- Body of the brushless motor that drives a wafer dryer's rotor directly. It holds the stator, and lines up the two end bells that carry the bearings.
- Datum: shaft axis and the front bell's joint face; distances run rearward, in millimetres.
- Stator: diameter 120, from 38 to 88, bonded in. Its winding, diameter 110, reaches from 24 to 107. It goes in from the front, cables first.
- Air gap between stator and magnets: only 0.7.
- Bells: joint faces at 0 and 116, each with a 120 spigot 4 long. Each has four M5 clearance holes on a 132 circle.
- Four M8 screw heads, diameter 13, stand behind the front bell on a 164 circle and are tightened from the rear.
- Loads: 5 N m peak torque; the overhung rotor lifts the rear bell with about 160 N.
- Dry side of the machine, warmed by the winding. 120 a year.

With a 0.7 mm air gap, alignment governs this part. The front bell's register and the stator's seat are therefore one continuous 120 mm bore, turned in one cut. The rear bell has its own 120 mm register, 5 mm deep.

A ledge between them, bored to 114 mm, stops the stator at 88 mm. The winding passes through it with 2 mm to spare all round.

The tube is 144 mm outside, which makes the wall 12 mm. Strength doesn't ask for that: 160 N × 116 mm over a section modulus of 152,000 mm³ is 0.1 MPa. The M5 threads do, since they run lengthwise in the wall and keep 3.5 mm of metal on each side. The outside also clears the M8 heads by 3.5 mm.

6061 aluminium turns easily, and carries the winding's heat to the outside better than steel would. The housing is anodised, with both 120 mm bores, both joint faces and the threads masked. That keeps the fits to size, and the bare joint faces earth the housing through the front bell, which must be bare there too, and where it seats on the earthed motor mount.

The part in FreeCAD (millimetres):

```python
"""Motor housing. z = 0 lies 16 mm in front of the front joint face and z points forward, so a distance d in the brief is z = -16 - d."""

import FreeCAD as App
import Part
from FreeCAD import Vector
from math import cos, radians, sin

PITCH = {3: 0.5, 4: 0.7, 5: 0.8, 6: 1, 8: 1.25, 9.73: 0.907, 12: 1.5, 13.16: 1.337, 16: 1.5}
MOTOR_D = 144
FLANGE_T = 16
BELL_SCREW_R = 66
HOUSING_END = -132
REGISTER_L = 5
STATOR_D = 120
STATOR_Z = -54
STACK = 50
UP = Vector(0, 0, 1)
DOWN = Vector(0, 0, -1)


def ring_of(radius, count, start=0, z=0):
    turns = [radians(start + 360 * k / count) for k in range(count)]
    return [Vector(radius * cos(a), radius * sin(a), z) for a in turns]


def turn(points):
    """Revolves a half section of (radius, z) about z."""
    corners = [Vector(r, 0, z) for r, z in points]
    face = Part.Face(Part.makePolygon(corners + corners[:1]))
    return face.revolve(Vector(0, 0, 0), UP, 360)


def drill(shape, points, way, d, depth):
    return shape.cut([Part.makeCylinder(d / 2, depth, p, way) for p in points])


def tap(shape, points, way, d, depth):
    """Blind tapped holes; the core hole runs two pitches further."""
    shape = drill(shape, points, way, d, depth)
    return drill(shape, points, way, core_hole(d, PITCH[d]), depth + 2 * PITCH[d])


def core_hole(d, pitch):
    return round(d - pitch + 0.01, 1)


bore, shoulder = STATOR_D / 2, STATOR_Z - STACK
piece = turn([(bore, -FLANGE_T - 1), (bore + 0.5, -FLANGE_T), (MOTOR_D / 2, -FLANGE_T), (MOTOR_D / 2, HOUSING_END), (bore + 0.5, HOUSING_END), (bore, HOUSING_END + 0.5),
              (bore, HOUSING_END + REGISTER_L), (bore - 3, HOUSING_END + REGISTER_L), (bore - 3, shoulder), (bore, shoulder)])
piece = tap(piece, ring_of(BELL_SCREW_R, 4, 45, -FLANGE_T), DOWN, 5, 12)
piece = tap(piece, ring_of(BELL_SCREW_R, 4, 45, HOUSING_END), UP, 5, 12)

result = piece
Part.show(result)
```
